At the foot of a prosthetic knee a gauged steel neck and six screw heads are exposed, and a cover should keep dirt and trouser cloth away from them. Take the frame's round lower face, 48 mm across, as datum and measure downward. A steel flange, 44 mm across, fills the first 4 mm. Below it stand six screw heads, 7 mm wide and 4 mm high, on a 17 mm radius. The cover goes on after these, past a 33 mm dome. At 18 mm begins the 35 mm rim of the next joint, which can tilt 7°, raising its edge by 2.3 mm. The cover must take no load from the neck, or the gauges misread. It comes off for service, and 1,500 are used a year.

Anything stiff that bridged flange and joint would share the neck's load, so the band touches only the flange and the frame's face above it. It is moulded in TPU, with 1.5 to 1.8 mm of wall, measured level, in its lower half. Its mouth is 43.1 mm across, 0.45 mm a side smaller than the flange, and grips by stretch alone. No screw is needed to hold it, and it pulls off by hand once the joint below is parted.

The top is 48.4 mm across, nearly flush with the frame. The inside keeps about 1 mm from the screw heads, then curves in to 34.8 mm at the foot, which still passes over the 33 mm dome. The band ends 15.5 mm down. That leaves 2.5 mm to the joint's rim, just enough for the 2.3 mm that the rim rises at full tilt. The inside is nearly straight below the mouth and then narrows, so the soft band strips off its core.

CAD program (CadQuery, mm):

```python
"""Lower band."""

import cadquery as cq

BAND_ROWS = [(24.2, 0), (23.3, -8), (19.2, -15.5)]  # radius, height
BAND_T = 1.8
SENSOR_D = 44
SENSOR_FLANGE = 4

(top, _), (waist, middle), (foot, low) = BAND_ROWS
grip = SENSOR_D / 2 - 0.45
band = (
    cq.Workplane("XZ")
    .moveTo(grip, 0)
    .lineTo(top, 0)
    .spline([(waist, middle), (foot, low)], includeCurrent=True)
    .lineTo(foot - BAND_T, low)
    .spline([(waist - BAND_T, middle), (grip, -SENSOR_FLANGE)], includeCurrent=True)
    .close()
    .revolve(360, (0, 0, 0), (0, 1, 0))
)

result = band
```
